- Fixes a thin ABS cover to a robot's pelvis. The cover is bonded to it, and both come off together.
- Datum: the pelvis's centre line, and the underside of its upper plate.
- Upper plate: 6 mm thick, with countersunk M4 holes 57 mm ahead and 70 mm to each side. Screws go in from above.
- Cover: its inside lies about 67 mm ahead at the plate, and about 72 mm ahead at 30 mm below it. It is nearly flat across the middle.
- Behind is an upright web, whose face is 48.5 mm ahead.
- One shape serves front and rear. At the rear, a bundle of leads comes down through a notch in the plate, 48 mm wide and starting 50 mm from the centre.
- Load: the crew's hands on the cover. The screws will be undone often.
- 40 a year.

The cover's inside is curved in height, and a printed block can follow it exactly. The bracket's front keeps 0.2 mm off the cover for glue, over a strip 164 mm wide and 30 mm high. ABS bonds well to the ABS cover, and the two expand alike.

Two solid blocks stand under the screws and end 1.5 mm short of the web. Between them the back is cut away over 56 mm, which lets the leads pass through the plate's 48 mm notch. Only a thin bridge against the cover joins the blocks, so that they are handled and bonded as one piece in the right spacing.

Threads in printed ABS would soon wear out. Each block has a hole 8 mm deep for a brass M4 insert, pressed in hot. Filament printing needs no tool for 40 a year, and its layers do not show behind the cover.

CAD program (CadQuery, mm):

```python
"""Band bracket. z is measured from the ground, so the upper plate's underside lies at z = 974; ahead is -y."""

import math
import cadquery as cq

PELVIS_TOP = 980
WALL = 2.5
BAND = [(878, 158, -70, 70), (888, 161, -73, 73), (926, 163, -75, 75), (964, 161, -73, 73), (974, 158, -70, 70)]
FULL = 4.1
DRAFT = 2.5  # draft


def outline(z, half, front, back):
    """A closed section at height z: two half superellipses that meet on the widest line."""
    edges, lean = [], math.tan(math.radians(DRAFT))
    for reach in (front, back):
        fine = []
        for k in range(401):
            t = k * math.pi / 400
            x = half * math.copysign(abs(math.cos(t)) ** (2 / FULL), math.cos(t))
            y = reach * round(math.sin(t), 9) ** (2 / FULL)
            fine.append(cq.Vector(x * (1 - lean * abs(y) / half), y, z))
        run = [0]
        for a, b in zip(fine, fine[1:]):
            run.append(run[-1] + (b - a).Length)
        points = [fine[0]]
        for k in range(1, 14):
            s = run[-1] * k / 14
            i = sum(r <= s for r in run) - 1
            points.append(fine[i] + (fine[i + 1] - fine[i]) * ((s - run[i]) / (run[i + 1] - run[i])))
        points.append(fine[-1])
        ways = [cq.Vector(-lean, math.copysign(1, way * reach), 0) * (run[-1] / 14) for way in (1, -1)]
        edges.append(cq.Edge.makeSpline(points, tangents=ways, parameters=list(range(15)), scale=False))
    return cq.Wire.assembleEdges(edges)


def even(rows):
    """Rows at even steps, on curves that pass through the given ones and never overshoot them."""
    steps = [math.dist(a, b) for a, b in zip(rows, rows[1:])]
    rates = [[(v - u) / h for u, v in zip(a, b)] for a, b, h in zip(rows, rows[1:], steps)]
    slopes = [rates[0], *([2 * p * q / (p + q) if p * q > 0 else 0 for p, q in zip(a, b)] for a, b in zip(rates, rates[1:])), rates[-1]]
    out, count = [rows[0]], 2 * len(rows) - 1
    for i in range(1, count - 1):
        s, k = i * sum(steps) / (count - 1), 0
        while s > steps[k]:
            s, k = s - steps[k], k + 1
        t, h = s / steps[k], steps[k]
        out.append([(1 + 2 * t) * (1 - t) ** 2 * a + t * (1 - t) ** 2 * h * p + t * t * (3 - 2 * t) * b + t * t * (t - 1) * h * q
                    for a, b, p, q in zip(rows[k], rows[k + 1], slopes[k], slopes[k + 1])])
    return [*out, rows[-1]]


def skin_body(rows, wall, ends=(-1, 1)):
    """The room inside a skin's shell, whose two ends are shifted by ends."""
    moved = []
    for k, row in enumerate(rows):
        a, b = rows[max(k - 1, 0)], rows[min(k + 1, len(rows) - 1)]
        slopes = [(b[i] - a[i]) / (b[0] - a[0]) for i in (1, 2, 3)]
        shift = {0: ends[0], len(rows) - 1: ends[1]}.get(k, 0)
        moved.append((row[0] + shift, *(v + shift * s + way * wall * math.hypot(1, s) for v, s, way in zip(row[1:], slopes, (-1, 1, -1)))))
    return cq.Solid.makeLoft([outline(*row) for row in even(moved)])


INSERT = {3: 4, 4: 6}
PELVIS_PLATE = 6
PELVIS_ROOF = PELVIS_TOP - PELVIS_PLATE
BAND_SCREWS = [(x, -57) for x in (-70, 70)]

bracket = (
    cq.Workplane("XY", origin=(0, 0, PELVIS_ROOF - 30))
    .polyline([(28, -66), (28, -50), (82, -50), (82, -90), (-82, -90), (-82, -50), (-28, -50), (-28, -66)])
    .close()
    .extrude(30)
    .intersect(cq.Workplane(obj=skin_body(BAND, WALL + 0.2)))
)

# Inserts are pressed hot into ABS
holes = (
    cq.Workplane("XY", origin=(0, 0, PELVIS_ROOF))
    .pushPoints(BAND_SCREWS)
    .circle((4 + 1) / 2)
    .extrude(-(INSERT[4] + 2))
)

result = bracket.cut(holes)
```
